- One of two jaws of a toy gripper that holds an empty drink can, 66 mm across and 15 g.
- Datum: the pivot axis and the height of the gripper's syringe, with the jaw in its place round a can about 47 mm ahead.
- Pivot: a post 7 mm across at its foot, which stands on a face at −5.25 mm. The opposite jaw turns on the same post, from +2.4 mm up, with a knuckle 9.6 mm across.
- Drive: a 4 mm peg, 38.5 mm out and 5 mm behind the pivot. It is fixed in a link whose top is at 0; the peg's head is at +9.75 mm. The link pushes with up to 19 N.
- With no can, the jaw closes 25° further, until the tips meet.
- Foam 2 mm thick and 12 mm wide is to line its inside and its tip.
- 50,000 a year.

The link's 19 N acts about 34 mm from the pivot and turns the jaw with 0.64 N m. A can of 0.15 N needs little of that, so the shape matters more than the strength.

The jaw is a band bent into three flats. The last flat reaches round the front of the can and draws it back toward the first, so the can isn't squeezed out forward. The band is 6.4 mm thick and 14.5 mm high, taller than the foam. It is hollowed from both faces to 1.4 mm walls on a 2 mm web, and the ABS mould parts in that web.

At the pivot the knuckle fills only the lower half, up to 2.1 mm, and the upper half is cut away round the other jaw's knuckle. A second knuckle, bored 4.25 mm, turns on the peg 0.25 mm above the link. The tip stops 2 mm short of the middle, which leaves room for its foam.

The part in FreeCAD (millimetres):

```python
"""Right jaw."""

import math
import FreeCAD as App
import Part
from FreeCAD import Vector

RIB_DRAFT = 0.6  # thin walls, ribs and bores
WALL = 1.6
PLAY = 0.25  # running fits
LEAD = 0.4  # lead-in chamfers
JAW_Z = (-5, 9.5)
JAW_T = 6.4
JAW_BEND = 7.5
JAW_SHUT = 25
FACETS = ((37.5, -4), (38.5, -65), (36, -128.5))  # length and heading
JAW_BOSS, KNUCKLE_D = (38.5, 5), 9.6
PEG_D = 4
PAD_T = 2
PEG_BOSS_D = 7  # both jaws turn on this hollow post, which takes the middle peg
UP = Vector(0, 0, 1)


def narrowing(z0, z1):
    """What the draft takes off each side from z0 to z1."""
    return abs(z1 - z0) * math.tan(math.radians(RIB_DRAFT))


def outline(points):
    return Part.Face(Part.makePolygon([*points, points[0]]))


def block(near, far):
    """A solid with six flat faces, between two faces of four corners."""
    sides = [[near[k - 1], near[k], far[k], far[k - 1]] for k in range(4)]
    return Part.makeSolid(Part.makeShell([outline(points) for points in (near, far, *sides)]))


def oblong(x0, x1, y0, y1, z):
    return [Vector(x0, y0, z), Vector(x1, y0, z), Vector(x1, y1, z), Vector(x0, y1, z)]


def disc(d, z0, z1, angle=360):
    """A round boss or pocket from z0 to z1, up or down; it narrows by the draft on its way."""
    ends = sorted([(z0, d / 2), (z1, d / 2 - narrowing(z0, z1))])
    (low, r_low), (high, r_high) = ends
    return Part.makeCone(r_low, r_high, high - low, Vector(0, 0, low), UP, angle)


def arch(width, end, z0, z1):
    """A round end about the origin, whose sides run as far as y = end; it narrows by the draft from z0 to z1."""
    r, inset = width / 2, narrowing(z0, z1)
    foot = block(
        oblong(-r, r, end, 0, z0),
        oblong(-r + inset, r - inset, end + inset, 0, z1),
    )
    return foot.fuse(disc(width, z0, z1, 180)).removeSplitter()


def bore(d, z0, z1):
    """A hole that is entered at z0, with a lead-in, and has its size at z1."""
    way, mouth = 1 if z1 > z0 else -1, d / 2 + narrowing(z0, z1)
    profile = outline([
        Vector(0, 0, z0),
        Vector(mouth + LEAD, 0, z0),
        Vector(mouth, 0, z0 + way * LEAD),
        Vector(d / 2, 0, z1),
        Vector(0, 0, z1),
    ])
    return profile.revolve(Vector(0, 0, 0), UP, 360)


def heading(angle, length=1):
    return Vector(math.cos(math.radians(angle)), math.sin(math.radians(angle)), 0) * length


def jaw_band(inner, outer, start, short, z0, z1):
    """A band along the jaw's middle line, from start to short of the plane where the tips meet.

    It narrows by the draft from z0 to z1.
    """
    inset = narrowing(z0, z1)
    # distance out from the middle line, inset of the ends, height
    rim = ((inner, 0, z0), (outer, 0, z0), (outer - inset, inset, z1), (inner + inset, inset, z1))
    first, last = FACETS[0][1], FACETS[-1][1]
    section = [heading(first, start + i) + heading(first + 90, out) + UP * z for out, i, z in rim]
    corner, pieces = Vector(0, 0, 0), []
    for (length, a), (_, b) in zip(FACETS, FACETS[1:]):
        corner = corner + heading(a, length)
        centre = corner - heading((a + b) / 2 + 90, JAW_BEND / math.cos(math.radians(a - b) / 2))
        before, after = [
            [centre + heading(way + 90, JAW_BEND + out) + UP * z for out, _, z in rim]
            for way in (a, b)
        ]
        pieces.append(block(section, before))
        pieces.append(outline(before).revolve(centre, Vector(0, 0, -1), a - b))
        section = after
    across = heading(JAW_SHUT)
    tip = [
        p + heading(last, (short + i - p.dot(across)) / heading(last).dot(across))
        for p, (_, i, _) in zip(section, rim)
    ]
    pieces.append(block(section, tip))
    return pieces[0].multiFuse(pieces[1:]).removeSplitter()


def make_right_jaw():
    """A right-hand jaw about its pivot, with its knuckle in the lower half."""
    mid, half = sum(JAW_Z) / 2 - PLAY / 2, JAW_T / 2
    own, other = JAW_Z

    bands = []
    for z in JAW_Z:
        band = jaw_band(-half, half, 0, PAD_T, mid, z)
        rim = [e for e in band.Edges if abs(e.CenterOfMass.z - z) < 1e-3]
        bands.append(band.makeFillet(0.4, rim))
    part = bands[0].fuse(bands[1]).removeSplitter()

    boss = App.Placement(Vector(*JAW_BOSS, 0), App.Rotation(UP, -20)).toMatrix()
    for z in (JAW_Z[1], PLAY):
        part = part.fuse(arch(KNUCKLE_D, -7.4, mid, z).transformed(boss)).removeSplitter()
    part = part.cut(bore(PEG_D + PLAY, JAW_Z[1], 0).transformed(boss))
    top = JAW_Z[1] - WALL
    inset = narrowing(PLAY, top)
    core = block(
        oblong(-3, 3, -4.8, -3.4, PLAY),
        oblong(-3 + inset, 3 - inset, -4.8 + inset, -3.4 - inset, top),
    )
    part = part.cut(core.transformed(boss))  # cored from below

    for z in JAW_Z:
        floor = mid + (1 if z > mid else -1)
        part = part.cut(jaw_band(1.4 - half, half - 1.4, KNUCKLE_D / 2 + 2, PAD_T + WALL, z, floor))

    part = part.fuse(disc(KNUCKLE_D, mid, own)).removeSplitter()
    part = part.cut(disc(KNUCKLE_D + 3 * PLAY, other, mid))
    part = part.cut(bore(PEG_BOSS_D + 0.15, own, mid))
    return part.removeSplitter()


result = make_right_jaw()
Part.show(result)
```
